Three screws hold the two aluminium halves of a 50 mm round air actuator together; that makes 60,000 a year. Measure from the head's seat in the rear half.

Below the seat come 16.5 mm of rear half with a 5.2 mm clearance hole, then the front half, tapped M5 x 0.8 for 18 mm. The customer may use the last 10 mm of that thread from the front. The seat lies in a pocket 8.2 mm wide with 0.6 mm radii round its floor and 5.5 mm deep, open to the rim and covered by a flat flange. The screw's axis is 21.5 mm from the actuator's centre, and nothing may stand outside the 50 mm round.

On test, air pushes the halves apart with 1,610 N in all, and the joint must stay tight. Expect workshop air at 5 to 60 °C, and tightening by hand tool from the rear.

A catalogue cap screw has an 8.5 mm head, which would stand 0.75 mm outside the 50 mm round and jam before it reached the seat. At 60,000 a year a special one can be cold-headed and thread-rolled. It is 42CrMo4, hardened and zinc-plated.

The head is 7 mm across, so it ends exactly at the 50 mm round: 21.5 + 3.5 = 25 mm. It is 4.6 mm high and stays 0.9 mm under the flange. A 4 mm hexagon socket, 2.5 mm deep, leaves about 1.2 mm of wall at its corners.

The length of 24.5 mm puts 8 mm into the front thread and leaves the customer's 10 mm free. Thread covers the last 12 mm.

Tightened to 2 N m, each screw clamps with about 2 / (0.2 × 0.005) = 2,000 N, against 540 N of air. The small head presses its aluminium seat at roughly 140 MPa, so I would not go higher.

The model, in FreeCAD:

```python
"""Body screw. M5 cap screw whose small head stays inside the body's diameter."""

import math

import FreeCAD as App
import Part
from FreeCAD import Vector

lead = 0.3
m5 = 5
m5_pitch = 0.8
body_head_d = 7
body_head_h = 4.6
body_screw_len, body_screw_thread, body_socket, body_socket_depth = 24.5, 12, 4, 2.5
roll_d = m5 - 0.65 * m5_pitch


def outline(points):
    """A closed outline. Its points are (radius, z)."""
    corners = [Vector(r, 0, z) for r, z in points]
    return Part.Face(Part.makePolygon(corners + corners[:1]))


head, tip, run_out = body_head_d / 2, -body_screw_len, body_screw_thread - body_screw_len
screw = outline([(0, tip), (m5 / 2 - 0.6, tip), (m5 / 2, tip + 0.6), (m5 / 2, run_out), (roll_d / 2, run_out), (roll_d / 2, -0.2), (roll_d / 2 + 0.2, 0),
                 (head - 0.15, 0), (head, 0.15), (head, body_head_h - lead), (head - lead, body_head_h), (0, body_head_h)])
screw = screw.revolve(Vector(0, 0, 0), Vector(0, 0, 1), 360)

socket_r = body_socket / 2 / math.cos(math.radians(30))
corners = [Vector(socket_r * math.cos(math.radians(60 * i)), socket_r * math.sin(math.radians(60 * i)), body_head_h) for i in range(6)]
socket = Part.Face(Part.makePolygon(corners + corners[:1])).extrude(Vector(0, 0, -body_socket_depth))

result = screw.cut(socket)
Part.show(result)
```
